- Job: the backbone of a 56 g quadcopter. Datum: centre of its flat face, z away from the propellers, nose at −y.
- Four sealed motors, 8.5 mm across and 20 mm long, at x, y = ±39 mm. Shafts point to −z; two leads leave each other end, toward the centre. The cans get hot.
- Each motor pulls 0.35 N toward −z, presses 0.53 N toward +z in a hard landing, and twists with up to 4.5 mN m. Propellers are 56 mm across.
- On the face stands a tray 26 mm wide: 4 mm posts at (±11, ±22), with 1.7 × 7 screws driven from the −z side (heads 3.2 × 1.4), and tenons 1.6 × 3 × 2 mm at (±12.2, ±9).
- A camera holder stands on the face: 15 mm wide from y = −28 to −24, with a foot 1.6 mm thick that runs back under the two front posts.
- Plugs on a board 22 mm wide are reached through the middle.
- Two bands of tape, 17 mm wide at y = ±13, are wound round frame and tray. They need a free way past the sides of the middle, and nothing standing out under them on the −z side.
- Two 1.5 mm power leads cross the rear edge at x = 3 and 7 and need holding.
- 40 a year; crashes are common.

At 40 a year, with cups on a flat plate, this is a filament print, plate on the bed and cups up. ABS stands the hot cans better than PLA.

Solid arms would block the propellers' air, so 2.2 mm rails follow a 14.5 mm arm outline, joined by 38 mm sweeps. One 2.2 × 3 mm rail carrying a motor's whole landing load over 41 mm sees 0.53 × 41 / 3.3 = 6.6 MPa. Keels deepen the end rails to 4.4 mm in the middle.

The cups are bored 8.3 mm for the 8.5 mm cans. A 4.5 mm slot toward the centre lets them spring and passes the leads. Thrust pulls each can outward, so this grip is all that holds it; a lip sets the depth and a 15 degree lead-in starts the can. An arm yields at about 9 N on its motor, and a tight can may need more than that, so back the cup up whenever a motor or propeller is pressed on.

The 28 mm bay leaves the plugs open. Gussets carry the posts, with 1.6 mm of plate under each sunk screw head. Slotted seats take the tenons, a sill widens the front rail under the holder, and 1.3 mm comb slits pinch the power leads.

The model, in build123d:

```python
"""Frame."""

import math
from build123d import *

UP = (Align.CENTER, Align.CENTER, Align.MIN)
DOWN = (Align.CENTER, Align.CENTER, Align.MAX)
FIT = 0.3  # play of a print against its neighbour
MOTOR_PITCH = 78
PLATE_Z = 27.5  # height of the flat face in the assembled craft; in this model it lies at z = 0
PLATE_T = 3
ARM_W = 14.5
SWEEP_R = 38
RAIL_W = 2.2
BAY_W = 28
BAY_RAIL_L = 56
STRUT_W, STRUT_L = 4, 10
GUSSET_W, GUSSET_L, GUSSET_R, GUSSET_EDGE = 7.5, 9, 1.5, 3  # under the tray's posts
ROOT_R = 2  # blends each end rail into the bay
KEEL_H, KEEL_FULL, KEEL_END = 1.4, 16, 30  # deepens the end rails on the cups' side: its height, and the x where it tapers and ends
SEAT_W, SEAT_L = 4.6, 5.6  # under the tray's legs
COMB_W, COMB_Y, COMB_SLIT, COMB_DEEP = 7.6, 21.8, 1.3, 2  # its two slits pinch the power leads
SILL_W, SILL_L, SILL_Y = 17, 3, 22.2  # widens the front rail under the camera holder
CUP_D, CUP_H = 12.5, 10
CUP_BORE = 8.3  # the slit cup springs open on the 8.5 mm can
CUP_SLOT = 4.5
CUP_LEAD_IN_L, CUP_LEAD_IN_ANGLE = 1.5, 15
LIP_D, LIP_T = 7.5, 1.2  # stops the motor
DECK_W = 26
DECK_L = 48
POST_D = 4
POST_X, POST_Y = (DECK_W - POST_D) / 2, (DECK_L - POST_D) / 2
SKIRT_T = 1.6
LEG_Y = 9
TENON_L = 3
SCREW_HEAD_H = 1.4
SCREW_HOLE = 2
SCREW_SINK_D = 3.6
SCREW_Z = PLATE_Z - PLATE_T + SCREW_HEAD_H  # under its sunk head
PLUG_AT = (5, 43.5, 30.5)
POWER_PITCH = 4


def cross_outline(inset):
    """Two crossed arms, joined by four concave sweeps."""
    with BuildSketch() as cross:
        for angle in (45, -45):
            SlotCenterToCenter(MOTOR_PITCH * math.sqrt(2), ARM_W - 2 * inset, rotation=angle)
        fillet(cross.vertices().sort_by_distance((0, 0, 0))[:4], SWEEP_R + inset)
    return cross.sketch


outside, inside = cross_outline(0), cross_outline(RAIL_W)
cups = PolarLocations(MOTOR_PITCH / math.sqrt(2), 4, 45)
mouth = CUP_BORE / 2 + CUP_LEAD_IN_L * math.tan(math.radians(CUP_LEAD_IN_ANGLE))
with BuildPart() as frame:
    with BuildSketch(Plane.XY.offset(-PLATE_T)):  # keels of the two end rails
        add(outside)
        add(inside, mode=Mode.SUBTRACT)
        Rectangle(MOTOR_PITCH, 2 * POST_Y, mode=Mode.SUBTRACT)
    extrude(amount=-KEEL_H)
    with BuildSketch(Plane.XZ):
        Polygon((-KEEL_END, -PLATE_T), (-KEEL_FULL, -PLATE_T - KEEL_H), (KEEL_FULL, -PLATE_T - KEEL_H), (KEEL_END, -PLATE_T), align=None)
    extrude(amount=MOTOR_PITCH / 2, both=True, mode=Mode.INTERSECT)
    with BuildSketch() as plate:
        add(outside)
        add(inside, mode=Mode.SUBTRACT)
        with GridLocations(BAY_W + RAIL_W, 0, 2, 1):
            Rectangle(RAIL_W, BAY_RAIL_L)
        with GridLocations(BAY_W + RAIL_W + STRUT_L, 0, 2, 1):
            Rectangle(STRUT_L, STRUT_W)
        with GridLocations(2 * (POST_X - GUSSET_EDGE) + GUSSET_W, 2 * (POST_Y - GUSSET_EDGE) + GUSSET_L, 2, 2):
            RectangleRounded(GUSSET_W, GUSSET_L, GUSSET_R)
        with GridLocations(DECK_W - SKIRT_T, 2 * LEG_Y, 2, 2):
            Rectangle(SEAT_W, SEAT_L)
            Rectangle(SKIRT_T + FIT, TENON_L + FIT, mode=Mode.SUBTRACT)
        add(outside, mode=Mode.INTERSECT)
        fillet(plate.vertices().filter_by(lambda v: math.isclose(abs(v.X), BAY_W / 2 + RAIL_W) and abs(v.Y) > POST_Y), ROOT_R)
    extrude(amount=-PLATE_T)
    with BuildSketch():  # sill on the front rail, comb on the rear one
        with Locations((0, -SILL_Y)):
            Rectangle(SILL_W, SILL_L, align=(Align.CENTER, Align.MAX))
        with Locations((PLUG_AT[0], COMB_Y)):
            Rectangle(COMB_W, COMB_DEEP + RAIL_W, align=(Align.CENTER, Align.MIN))
            with GridLocations(POWER_PITCH, 0, 2, 1):
                SlotOverall(2 * COMB_DEEP, COMB_SLIT, rotation=90, mode=Mode.SUBTRACT)
    extrude(amount=-PLATE_T - KEEL_H)
    with BuildSketch(Plane.XY.offset(SCREW_Z - PLATE_Z)):
        with GridLocations(2 * POST_X, 2 * POST_Y, 2, 2):
            Circle(SCREW_SINK_D / 2)
    extrude(amount=-PLATE_T, mode=Mode.SUBTRACT)
    with GridLocations(2 * POST_X, 2 * POST_Y, 2, 2):
        Hole(SCREW_HOLE / 2)
    with cups:
        Cylinder(CUP_D / 2, CUP_H, align=DOWN)
        Cone(LIP_D / 2, CUP_BORE / 2, LIP_T, align=DOWN, mode=Mode.SUBTRACT)
        with Locations((0, 0, -LIP_T)):
            Cylinder(CUP_BORE / 2, CUP_H, align=DOWN, mode=Mode.SUBTRACT)
        with Locations((0, 0, -CUP_H)):
            Cone(mouth, CUP_BORE / 2, CUP_LEAD_IN_L, align=UP, mode=Mode.SUBTRACT)
        with Locations((-CUP_D / 2, 0, 0)):  # passes the leads and lets the cup spring
            Box(CUP_D, CUP_SLOT, CUP_H, align=DOWN, mode=Mode.SUBTRACT)

result = frame.part
```
